- Right half of a toy chameleon's head, 100,000 a year. It covers the neck and holds the right eye.
- Datum: x back from the snout, z up from the floor, y out from the middle plane.
- **Neck box:** its side stands at y = 11. Two pegs, 2.6 mm across and 3 mm long, at (x, z) = (21, 53) and (46.5, 52.5). The box runs from x = 18 back into the body and up to z = 66, with its upper front corner cut off from (18, 61.5) to (22.5, 66). A notch 7.5 mm across, round (52.7, 65.6), lets this half's rear screw boss through.
- **Eye:** a 17.7 mm ball centred at x 30, z 60.9, y 16.9. Its 2.4 mm axles reach 10.25 mm forward and 10.9 mm back, along a line that runs 16 degrees outward to the rear. It rolls 23 degrees, and goes in from inside. Blades on the neck stand under the axles.
- **Left half:** meets this one at y = 0. It has 1.6 mm screw holes at (10.5, 55.3) and (52.7, 65.6), and a 1.9 mm peg at (50, 77). The screws are thread-forming, 2 x 6 mm, with 4 mm heads.
- **Body behind:** its edge runs through (53.5, 48.8), (60.5, 72) and (63, 88).
- Children lift the 150 g toy by its head.

The half must hang the toy from two pegs, carry an eye and close against its twin. It is moulded in ABS along y, so the split face, sockets and screw wells all draw in one direction.

- Walls are about 1.5 mm.
- The neck sockets are 0.03 mm tight on their pegs, so the half stays on by itself until the screws go in. The toy's 1.5 N then hangs on pegs, not on the seam.
- The eye opening is 18.4 mm, which leaves 0.35 mm round the ball. Two lands, 17.9 mm apart, cover the roots of the axles; there the gap narrows to 0.1 mm.
- The axle pockets are open toward the inside. The eye drops in, and the neck's blades close them.
- Screws enter from this side through 4.7 mm wells with 1.5 mm floors. A rib ties the rear boss to the wall.
- Lip teeth, crest and studs are styling. The teeth stop short of the snout, where the mould couldn't draw them.

CAD program (CadQuery, mm):

```python
"""Right head, lying flat: X runs back from the snout, and Y is the height, the brief's z.

It is drawn as a left half toward +Z and mirrored at the end, so the brief's y runs toward -Z. The skull is the neck box.
"""

import math
from functools import cache
import cadquery as cq

WALL = 1.5
DRAFT = 1.0
CORE_DRAFT = 0.6  # ribs, bosses and bores
LEAD_IN = 0.3
PLAY = 0.15  # between moulded faces that slide
RUN = 0.25
SNUG = 0.03
CLEAR_D = 2.3
WELL_D = 4.7
WELL_FLOOR = 1.5
CREST = 1.1  # half-width of the crests
NAPE = [(53.5, 48.8), (55.1, 52.9), (57.1, 57.9), (58.7, 64.8), (60.5, 71.9), (62.3, 80), (63, 88), (63.1, 98)]
SKULL_HALF = 11
SKULL = [(18, 48.8), (28, 47), (37.6, 42.4), (37.6, 36), (64, 36), (64, 66), (22.5, 66), (18, 61.5)]
SKULL_PEGS, SKULL_PEG_D, SKULL_PEG_L = [(21, 53), (46.5, 52.5)], 2.6, 3  # two on each side anchor the head
CHEEK_Z = 50  # height of the cheek's plan: (x, half-width)
CHEEK = [(-1.2, -4), (-0.8, 0), (0.3, 3.8), (2.6, 7), (6, 9.9), (12, 13.3), (16, 15.1), (26, 18.7), (35, 21), (44, 22.8), (54, 24.6), (75, 26.5)]
CHEEK_LEAN = (0.3, -0.17)  # back and inward for each mm of height
LIP = [  # lower edge of the head, then the crease above it: (x, z) each
    (0.8, 50, -0.2, 52.4), (1.5, 50, 0.7, 52.3), (3.6, 49.8, 3.2, 52.1), (8.2, 49.5, 8.2, 51.6), (15.6, 48.6, 15.7, 50.6), (22.8, 47.5, 23.1, 49.5),
    (30.1, 45.8, 30.6, 47.7), (36.8, 43, 37.5, 45), (40.8, 41.4, 41.2, 43.6), (44.3, 41, 44.2, 43.3), (48.6, 42.3, 47.6, 44.3), (51.4, 45.2, 49.6, 46.4),
    (53, 49, 51.2, 49.7), (54.6, 53, 53, 53.8), (56.6, 58, 55, 58.5), (58.2, 64.9, 56.5, 65.3), (60, 72, 57.7, 72.5), (61.9, 80, 58.6, 80.5), (62.6, 88, 59, 88.2), (62.7, 97, 59, 97),
]
LIP_BEVEL, LIP_START, LIP_TEETH, LIP_PITCH, LIP_RELIEF = 1.1, 9.6, 12, 3.3, 1  # no teeth at the tip, where the mould can't draw them
BROW = [  # contours of the top of the head: half-width, then (x, z) from the snout to the frill's rim, and the height of the rim's back
    (-1, -4, 54.1, 3, 57.2, 10, 61.1, 16, 65.9, 21, 70.3, 27, 78.2, 33, 84.2, 39.5, 89.6, 47, 93, 54, 93.4, 58.9, 92.6, 87.9),
    (1.1, -4, 54, 3, 57.1, 10, 61, 16, 65.8, 21, 70.2, 27, 77.6, 33, 83.6, 39.5, 89, 47, 92.6, 54, 93, 58.9, 92, 87.6),
    (2.8, -4, 53.9, 3, 57, 10, 60.9, 16, 65.7, 21, 70, 27, 75.3, 33, 78.8, 40, 81, 47, 82.5, 54, 85.5, 58.8, 89.2, 87.3),
    (6, -4, 53.5, 3, 56.6, 10, 60.5, 16, 65.3, 21, 69.6, 27, 73.3, 33, 74.4, 40, 74.2, 47, 74.6, 54, 78.6, 58.7, 88.5, 86.6),
    (10, -4, 52.7, 3, 55.8, 10, 59.7, 16, 64.6, 21, 69.1, 27, 72.4, 33, 72.9, 40, 71.9, 47, 71.9, 54, 75.4, 58.6, 87.3, 85.3),
    (14.5, -4, 51.6, 3, 54.7, 10, 58.6, 16, 63.6, 21, 68.5, 27, 71.9, 33, 72.2, 40, 70.8, 47, 70.6, 54, 73.9, 58.5, 85, 83),
    (18, -4, 51, 3, 54.1, 10, 58, 16, 63, 21, 68.1, 27, 71.5, 33, 71.8, 40, 70.2, 47, 69.7, 54, 72.8, 58.5, 80.5, 78.5),
    (22, -4, 50.5, 3, 53.6, 10, 57.5, 16, 62.5, 21, 67.6, 27, 71, 33, 71.3, 40, 69.6, 47, 68.8, 54, 70, 58.5, 72, 70),
    (28, -4, 49.8, 3, 52.9, 10, 56.8, 16, 61.8, 21, 66.9, 27, 70.3, 33, 70.6, 40, 68.8, 47, 67.6, 54, 67, 58.5, 66, 64),
]
FIRST_TOOTH = [(20.2, 68.5), (20.3, 72.4), (22.4, 73.5), (25, 72.6), (25, 68.5)]
HEAD_NOTCHES = [
    [(22.4, 73.5), (24.7, 72.8), (26.8, 74), (26.3, 76.8)], [(28.2, 78.6), (30.8, 78.4), (32.4, 80.2), (32.1, 82.9)],
    [(33.9, 84.4), (36.6, 84.2), (38.4, 85.6), (38.6, 88.4)], [(40.6, 89.6), (43.1, 88.9), (45.3, 89.8), (46.4, 92.4)],
    [(48.9, 92.9), (50.9, 90.9), (53.3, 90.9), (55.5, 92.9)], [(57.7, 92.3), (58.8, 89.6), (62.5, 88.3), (65, 88.6)],
]
HEAD_ROOM = [  # the outline of the hollow
    (-2, 51.7), (8.3, 51), (23, 49.1), (30.5, 47.3), (41, 43.1), (44.3, 42.7), (47.8, 43.9), (50, 46.2), (52.8, 53.6),
    (55.2, 58.3), (58.3, 72), (58.6, 79), (59, 86), (46, 86.5), (39, 83), (27, 72.3), (20, 68), (-2, 60),
]
STUDS, STUD_D, STUD_H = [(6, 54.8), (16, 60.6), (43, 67.7), (48.7, 67.7), (54, 69.8)], 2.4, 1.1
HEAD_SCREWS = [(10.5, 55.3), (52.7, 65.6)]
HEAD_PEG = (50, 77)  # lines up the crest
EYE = (30, 60.9, 16.9)  # centre of the left one
EYE_YAW = 16
RING_TILT = 10
RING_D, RING_BORE, RING_PROUD, RING_BLEND = 22.8, 18.4, 2.5, 1.2
RING_FLATS = 17.9  # across the two lands that cover the axles' roots
STUB_D, STUB_REACH = 2.4, (-10.25, 10.9)  # the eye's front and rear axle: each runs 1.1 under the head's ring
BODY_PEG_D = 2


def polar(centre, radius, angle):
    return centre[0] + radius * math.cos(math.radians(angle)), centre[1] + radius * math.sin(math.radians(angle))


def heading(a, b):
    return math.degrees(math.atan2(b[1] - a[1], b[0] - a[0]))


def carried(point, origin, angle=0):
    """Where a point of a piece lies when the piece stands at origin, turned by angle."""
    return polar(origin, math.hypot(*point), heading((0, 0), point) + angle)


def between(a, b, share):
    return tuple(p + (q - p) * share for p, q in zip(a, b))


def slope(angle):
    return math.tan(math.radians(angle))


def inset(points, by):
    """The polygon with every side moved inward."""
    area = sum(a[0] * b[1] - b[0] * a[1] for a, b in zip(points, points[1:] + points[:1]))
    moved = []
    for a, b, c in zip(points[-1:] + points[:-1], points, points[1:] + points[:1]):
        before, after = heading(a, b), heading(b, c)
        bend = (after - before + 180) % 360 - 180
        moved.append(polar(b, math.copysign(1, area) * by / math.cos(math.radians(bend / 2)), before + bend / 2 + 90))
    return moved


def spline(points):
    return cq.Edge.makeSpline([cq.Vector(p) for p in points], parameters=list(range(len(points))))


def contour(outline, z=0, by=0):
    """A closed wire at height z. A point starts a straight side, a list of points a curved one."""
    runs = [run if isinstance(run, list) else [run] for run in outline]
    points, edges = [cq.Vector(*p, z) for p in inset([p for run in runs for p in run], by)], []
    points.append(points[0])
    for run in runs:
        span, points = points[: len(run) + 1], points[len(run) :]
        edges.append(cq.Edge.makeSpline(span) if len(run) > 1 else cq.Edge.makeLine(*span))
    return cq.Wire.assembleEdges(edges)


def stack(outline, *levels):
    """A solid through the outline at several levels: (z, inset) each."""
    return cq.Solid.makeLoft([contour(outline, z, by) for z, by in levels], True)


def prism(outline, root, tip, draft=DRAFT, by=0):
    """The outline at root, drawn in toward tip by the draft."""
    return stack(outline, (root, by), (tip, by + abs(tip - root) * slope(draft)))


def rib(x0, y0, x1, y1, root, tip):
    """A block with these sides at its tip, which thickens toward its root."""
    return prism([(x0, y0), (x1, y0), (x1, y1), (x0, y1)], tip, root, -CORE_DRAFT)


def post(at, d, root, tip, draft=CORE_DRAFT):
    """A round post or core pin of diameter d at its tip, which thickens toward its root."""
    plane, long = cq.Plane((*at, tip), (1, 0, 0), (0, 0, root - tip)), abs(tip - root)
    pin = cq.Solid.makeCone(d / 2, d / 2 + long * slope(draft), long) if draft else cq.Solid.makeCylinder(d / 2, long)
    return pin.moved(cq.Location(plane))


def socket(at, d, mouth, floor):
    """The hole for a spigot, with a lead-in at its mouth, which lies below its floor."""
    r = d / 2 + (floor - mouth - 2 * LEAD_IN) * slope(CORE_DRAFT)
    return turned([(0, mouth - 0.1), (r + LEAD_IN + 0.1, mouth - 0.1), (r, mouth + LEAD_IN), (d / 2 - 2 * LEAD_IN * slope(CORE_DRAFT), floor), (0, floor)], at)


def turned(profile, at=(0, 0)):
    """A profile of (radius, z), revolved about Z."""
    face = cq.Face.makeFromWires(contour(profile)).rotate(cq.Vector(0, 0, 0), cq.Vector(1, 0, 0), 90)
    return cq.Solid.revolve(face, 360, cq.Vector(0, 0, 0), cq.Vector(0, 0, 1)).translate(cq.Vector(*at, 0))


def blend(rows, steps):
    """More rows between the given ones, on curves that never overshoot them."""
    rates = [[q - p for p, q in zip(a, b)] for a, b in zip(rows, rows[1:])]
    slopes = [rates[0], *([2 * p * q / (p + q) if p * q > 0 else 0 for p, q in zip(a, b)] for a, b in zip(rates, rates[1:])), rates[-1]]
    return [
        [(1 + 2 * t) * (1 - t) ** 2 * a + t * (1 - t) ** 2 * p + t * t * (3 - 2 * t) * b + t * t * (t - 1) * q for a, b, p, q in zip(rows[k], rows[k + 1], slopes[k], slopes[k + 1])]
        for k in range(len(rows) - 1)
        for t in (step / steps for step in range(steps))
    ] + [list(rows[-1])]


def faired(rows, passes=2):
    """The rows with their kinks eased."""
    for _ in range(passes):
        rows = [rows[0], *([(p + 2 * q + r) / 4 for p, q, r in zip(a, b, c)] for a, b, c in zip(rows, rows[1:], rows[2:])), rows[-1]]
    return rows


def beyond():
    """All that lies above the plane at z = 0."""
    return cq.Workplane("XY", origin=(-150, -150, 0)).box(400, 300, 100, centered=False)


def notch(points, deep=12):
    """The cutter for one gap of a crest."""
    a, b, c, d = points
    return prism([between(b, a, 1.8), b, c, between(c, d, 1.8), polar(between(a, d, 0.5), 5, heading(a, d) + 90)], -2, deep, -DRAFT)


def eye_plane(tilt, out=0):
    """The plane through the left eye's axles, tipped up by tilt."""
    yaw = cq.Location((0, 0, 0), (0, 1, 0), -EYE_YAW)
    tip = cq.Location((0, 0, 0), (1, 0, 0), -tilt)
    return cq.Plane(cq.Location(EYE) * yaw * tip * cq.Location((0, 0, out)))


def well(at):
    """The counterbore and the hole of a screw that draws two halves together."""
    return [post(at, WELL_D, 26, WELL_FLOOR), post(at, CLEAR_D, WELL_FLOOR + 1, -0.5, 0)]


def cheek_width(x, z):
    """Half-width of the head at a point of the cheek."""
    x, plan = x - CHEEK_LEAN[0] * (z - CHEEK_Z), blend(CHEEK, 4)
    a, b = next(((a, b) for a, b in zip(plan, plan[1:]) if b[0] >= x), plan[-2:])
    return between(a, b, (x - a[0]) / (b[0] - a[0]))[1] + CHEEK_LEAN[1] * (z - CHEEK_Z)


def cheek(wall=0):
    plan = contour([CHEEK[:-1], CHEEK[-1], (CHEEK[-1][0], -12), (CHEEK[0][0] - 0.5, -12)], 0, 1.05 * wall)
    lean = cq.Vector(CHEEK_LEAN[0], 1, CHEEK_LEAN[1])
    face = cq.Face.makeFromWires(plan).rotate(cq.Vector(0, 0, 0), cq.Vector(1, 0, 0), 90)
    return cq.Solid.extrudeLinear(face.translate(cq.Vector(0, CHEEK_Z, 0) - lean * 15), lean * 65)


@cache
def brow(wall=0):
    """All that lies under the snout, the crest, the scoop behind the eye and the frill."""
    wires = []
    for z, *numbers, back in faired(blend(BROW, 4), 1):
        points = [(x, y, z) for x, y in zip(numbers[::2], numbers[1::2])]
        rear = between(points[-1], (NAPE[-1][0], back, z), 1.5)
        corners = [points[-1], rear, (rear[0], 30, z), (points[0][0], 30, z), points[0]]
        wires.append(cq.Wire.assembleEdges([spline(points), *(cq.Edge.makeLine(cq.Vector(a), cq.Vector(b)) for a, b in zip(corners, corners[1:]))]))
    return cq.Solid.makeLoft(wires).translate(cq.Vector(0.65, -1.05, -0.8) * wall)


def lip_rails():
    """The head's lower and rear edge, and the crease that runs beside it, as points in space."""
    creases = [cq.Vector(x, z, max(cheek_width(x, z), -0.6)) for _, _, x, z in LIP]
    return [cq.Vector(x, z, max(crease.z - LIP_BEVEL, -0.7)) for (x, z, _, _), crease in zip(LIP, creases)], creases


def jowl():
    """All that lies within the head's lower and rear edge, with its bevel."""
    edges, creases = lip_rails()
    outside = [edge + (crease - edge) * 1.7 for edge, crease in zip(edges, creases)]
    inside = inset([(p.x, p.y) for p in edges] + [(-10, 97)], 1)
    seam = [cq.Vector(*between((p.x, p.y), q, -(p.z + 2) * slope(DRAFT)), -2) for p, q in zip(edges, inside)]
    rails = [(seam, -2), (edges, -0.7), (outside, -0.4), ([cq.Vector(p.x, p.y, 40) for p in outside], 40)]
    wires = []
    for points, z in rails:
        corner = cq.Vector(-10, 97, z)
        wires.append(cq.Wire.assembleEdges([spline(points), cq.Edge.makeLine(points[-1], corner), cq.Edge.makeLine(corner, points[0])]))
    return cq.Solid.makeLoft(wires, True)


def nearest(edge, point):
    """The spot on the edge that lies closest to the point."""
    low, high = 0.0, 1.0
    for _ in range(7):
        step = (high - low) / 50
        best = min((low + k * step for k in range(51)), key=lambda share: (edge.positionAt(share) - point).Length)
        low, high = max(best - step, 0.0), min(best + step, 1.0)
    return edge.positionAt(best)


def lip_notches():
    """Cutters for the gaps between the teeth of the lip."""
    edge, crease = (spline(points) for points in lip_rails())
    length = edge.Length()
    cutters = []
    for k in range(LIP_TEETH):
        run = LIP_START + k * LIP_PITCH
        a, b = (edge.positionAt((run + way * 0.37 * LIP_PITCH) / length) for way in (-1, 1))
        tip = nearest(crease, (a + b) * 0.5)
        a, b = (tip + (p - tip) * 1.15 for p in (a, b))
        root, clear = (a + b) * 0.5 - cq.Vector(0, 0, LIP_RELIEF), cq.Vector(0, 0, 0.12)
        for p in (a, b):
            face = cq.Face.makeFromWires(cq.Wire.makePolygon([p + clear, tip + clear, root], close=True))
            cutters.append(cq.Solid.extrudeLinear(face, cq.Vector(0, 0, 4)))
    return cutters


def eye_ring():
    above = cq.Workplane(eye_plane(RING_TILT, RING_PROUD)).rect(60, 60).extrude(20)
    return cq.Workplane(obj=post(EYE[:2], RING_D - 0.4, 4, 28)).cut(above).faces(">Z").edges().fillet(0.7)


def ring_blend():
    """The cove between the cheek and the eye's ring."""
    wires, r = [], RING_D / 2 - 0.1
    for out, up in ((1.1, -0.15), (0.45, 0.15), (0.15, 0.5), (-0.15, 1.1)):
        spots = [polar(EYE[:2], r + out * RING_BLEND, 30 * k) for k in range(12)]
        wires.append([cq.Vector(x, y, cheek_width(x, y) + up * RING_BLEND) for x, y in spots])
    floors = [[cq.Vector(*polar(EYE[:2], radius, 30 * k), z) for k in range(12)] for radius, z in ((r + 1.1 * RING_BLEND, 4), (r - 4, 6))]
    return cq.Solid.makeLoft(
        [cq.Wire.assembleEdges([cq.Edge.makeSpline(points, periodic=True, parameters=list(range(13)))]) for points in (floors[0], *wires, floors[1])], True
    )


def stud(x, z):
    top, r = cheek_width(x, z) + STUD_H, STUD_D / 2
    return turned([(0, top - 3), (r + 0.05, top - 3), [(r, top - 1), (0.85 * r, top - 0.45), (0.45 * r, top - 0.1)], (0, top)], (x, z))


def several(solids):
    """A workplane that holds all the solids, to add or cut at once."""
    return cq.Workplane("XY").newObject(solids)


def head_skin():
    """The left half of the head, solid."""
    first_tooth = cq.Solid.makeLoft(
        [contour(FIRST_TOOTH, 0), contour(FIRST_TOOTH, CREST, 0.05), contour([(x, y - 2.6 * (y > 70)) for x, y in FIRST_TOOTH], 3, 0.2)], True
    )
    return (
        cq.Workplane(obj=cheek())
        .union(ring_blend())
        .intersect(brow())
        .intersect(jowl())
        .intersect(beyond())
        .union(first_tooth)  # first tooth of the crest
        .cut(several([notch(points) for points in HEAD_NOTCHES]))
        .cut(several(lip_notches()))
        .union(eye_ring())
        .union(several([stud(x, z) for x, z in STUDS]))
    )


@cache
def head_hollow(wall=WALL):
    return cq.Workplane(obj=prism(HEAD_ROOM, -1, 27, by=wall - WALL)).intersect(cheek(wall)).intersect(brow(wall))


def skull_room():
    return prism([(SKULL[0][0], SKULL[4][1]), *SKULL[4:]], -2, SKULL_HALF + PLAY, by=-PLAY)


def axle_pockets():
    """Seats for the eye's axles, open toward the inside"""
    r, (front, rear) = (STUB_D + RUN) / 2, STUB_REACH
    trough = (
        cq.Workplane("YZ", origin=(rear + PLAY, 0, 0))
        .moveTo(-r, 0)
        .threePointArc((0, r), (r, 0))
        .lineTo(r + 0.1, -5)
        .lineTo(-r - 0.1, -5)
        .close()
        .extrude(front - rear - 4)
        .val()
        .moved(cq.Location(eye_plane(0)))
    )
    end = carried((front, STUB_D / 2), (EYE[0], EYE[2]), EYE_YAW)[0] - PLAY / 2
    return cq.Workplane(obj=trough).intersect(rib(end, 50, 50, 70, 5, 24))


def head_shell():
    """What the left and the right half have in common."""
    peg_bosses = cq.Compound.makeCompound([post(at, SKULL_PEG_D + 2, 26, SKULL_HALF - 1) for at in SKULL_PEGS])
    eye_socket = cq.Workplane(obj=post(EYE[:2], RING_BORE, 10, 28)).intersect(rib(EYE[0] - RING_FLATS / 2, 45, EYE[0] + RING_FLATS / 2, 75, 9, 29))
    return (
        head_skin()
        .cut(head_hollow())
        .union(cq.Workplane(obj=peg_bosses).intersect(head_hollow(WALL / 2)))  # sockets for the skull's pegs
        .cut(skull_room())
        .cut(several([socket(at, SKULL_PEG_D - SNUG, SKULL_HALF + PLAY, SKULL_HALF + SKULL_PEG_L + LEAD_IN) for at in SKULL_PEGS]))
        .cut(post(SKULL_PEGS[1], SKULL_PEG_D - 0.4, SKULL_HALF, cheek_width(*SKULL_PEGS[1]) - WALL - 0.2))  # the long one is cored down to the wall
        .cut(eye_socket)
        .cut(axle_pockets())
    )


def make_right_head():
    x, y = HEAD_SCREWS[1]
    tie = cq.Workplane(obj=rib(x + 1, y - 2.6, x + 6, y + 2, 26, 0)).intersect(head_hollow(WALL / 2)).cut(skull_room())
    bosses = cq.Compound.makeCompound([post(at, WELL_D + 2.4, 26, 0) for at in HEAD_SCREWS] + [post(HEAD_PEG, BODY_PEG_D + 2.2, 12, 0)])
    return (
        head_shell()
        .union(tie)  # ties the rear boss to the wall
        .union(cq.Workplane(obj=bosses).intersect(head_hollow(WALL / 2)))
        .cut(several([socket(HEAD_PEG, BODY_PEG_D, 0, 2.5), *(cutter for at in HEAD_SCREWS for cutter in well(at))]))
        .mirror("XY")
    )


result = make_right_head()
```
